In a hydraulic motor a ring that doesn't turn must press on a turning valve's back and keep two oil ports apart. Either port may hold 300 bar. Measure from the valve's rear face, backward.

Port A's holes open in that 53 mm face, out to radius 14.4; port B's oil surrounds it. The housing's 62 mm chamber ends in a floor at 5, a 48 mm bore runs from there to 12, and a 33 mm bore on to 32. Port A's 12 mm passage enters through the side of that last bore, from 17.5 to 29.5. Two opposite 3 mm pins on a 57 mm circle stand from the floor past the valve's back. A drilling in the floor midway between them, at radius 27.5, needs free flow.

Two springs, 10.5 mm long fitted, stand on hole bottoms at 22, at radius 21.6. Their 98 N must slide the ring on its 2 mm polyurethane cord seals. The valve's back can drain one channel at radius 19.5. Yearly need: 3,000.

The ring must press on the valve under either pressure, but only lightly. The inner land, 30 to 34 mm, has its middle at 32, just inside the 33 mm bore. The outer one, 45 to 52, has its middle at 48.5, just outside the 48 mm bore. If pressure falls evenly across a land, 300 bar presses with about 1.5 kN from port A or 1.2 kN from port B.

The channel between the lands drains through the valve. A 2 mm hole joins it to the space between the two seals, so no pressure builds up there.

Seal grooves 1.75 mm deep squeeze the cords by only about 12%, so the springs can move the ring. The step that they push on lies at 11.5, which leaves 0.5 mm of travel. Two notched ears go over the pins, and flats between them uncover most of the drilling.

It is turned from 20MnCr5, hardened to 60 HRC against the sliding valve, and ground.

The part in FreeCAD (millimetres):

```python
"""Balance ring. Z = 0 is the valve's rear face, and backward is -Z."""

from math import cos, radians, sin

import FreeCAD as App
import Part
from FreeCAD import Vector

VENT_D = 2
VENT_R = 19.5
BALANCE_D, BALANCE_BORE, BALANCE_MOUTH, CHANNEL = 52, 26, 30, (34, 45)
BALANCE_LAND, BALANCE_HEAD, BALANCE_STEP, BALANCE_L, BALANCE_PLAY = 1.5, 4, 11.5, 18, 0.06
BALANCE_GROOVE_W = 2.6
BALANCE_GROOVE_DEPTH = 1.75
BALANCE_GROOVES = (8.8, 15)
EAR_D, EAR_FLATS, EAR_NOTCH_W = 60, 53, 3.4  # two notched ears go over the pins, in sight
PIN_PCD = 57
BIG_D = 48
SMALL_D = 33
CHECK_ANGLE = 17

ORIGIN, Z_AXIS = Vector(0, 0, 0), Vector(0, 0, 1)


def polar(r, angle):
    return r * cos(radians(angle)), r * sin(radians(angle))


PIN_ANGLE = -CHECK_ANGLE  # turns the ears to the pins, and so a flat to the drilling in the housing floor
RING_VENT = polar(VENT_R, PIN_ANGLE)
BALANCE_FRONT = [(BALANCE_D / 2, 0), (BALANCE_D / 2, -BALANCE_LAND), (EAR_D / 2, -BALANCE_LAND)]
BALANCE_BACK = [(EAR_D / 2, -BALANCE_HEAD), ((BIG_D - BALANCE_PLAY) / 2, -BALANCE_HEAD), ((BIG_D - BALANCE_PLAY) / 2, -BALANCE_STEP),
                ((SMALL_D - BALANCE_PLAY) / 2, -BALANCE_STEP), ((SMALL_D - BALANCE_PLAY) / 2, 0.4 - BALANCE_L), (SMALL_D / 2 - 0.4, -BALANCE_L)]
BALANCE_INSIDE = [(BALANCE_MOUTH / 2, 0), (BALANCE_BORE / 2, -3), (BALANCE_BORE / 2, -BALANCE_L)]


def turned(points):
    """Solid of revolution about Z from (radius, z) points."""
    outline = Part.makePolygon([Vector(r, 0, z) for r, z in points + points[:1]])
    return Part.Face(outline).revolve(ORIGIN, Z_AXIS, 360)


def band(inner_d, outer_d, z0, z1):
    return turned([(inner_d / 2, z0), (outer_d / 2, z0), (outer_d / 2, z1), (inner_d / 2, z1)])


ring = turned(BALANCE_FRONT + BALANCE_BACK + BALANCE_INSIDE[::-1])
for d, z in zip((BIG_D, SMALL_D), BALANCE_GROOVES):
    ring = ring.cut(band(d - 2 * BALANCE_GROOVE_DEPTH, d, -z - BALANCE_GROOVE_W / 2, -z + BALANCE_GROOVE_W / 2))
ring = ring.cut(band(*CHANNEL, -1, 0))  # at case pressure, between the two lands

flats = Part.makeBox(2 * EAR_D, EAR_FLATS, 2 * EAR_D, Vector(-EAR_D, -EAR_FLATS / 2, -EAR_D))
ring = ring.common(flats.rotated(ORIGIN, Z_AXIS, PIN_ANGLE))

notch = Part.makeCylinder(EAR_NOTCH_W / 2, BALANCE_HEAD, Vector(PIN_PCD / 2, 0, -BALANCE_HEAD)).fuse(
    Part.makeBox(EAR_D - PIN_PCD, EAR_NOTCH_W, BALANCE_HEAD, Vector(PIN_PCD / 2, -EAR_NOTCH_W / 2, -BALANCE_HEAD)))
for angle in (PIN_ANGLE, PIN_ANGLE + 180):
    ring = ring.cut(notch.rotated(ORIGIN, Z_AXIS, angle))

# drains the room between the two seals
ring = ring.cut(Part.makeCylinder(VENT_D / 2, BALANCE_L, Vector(*RING_VENT, -BALANCE_L)))

result = ring.removeSplitter()
Part.show(result)
```
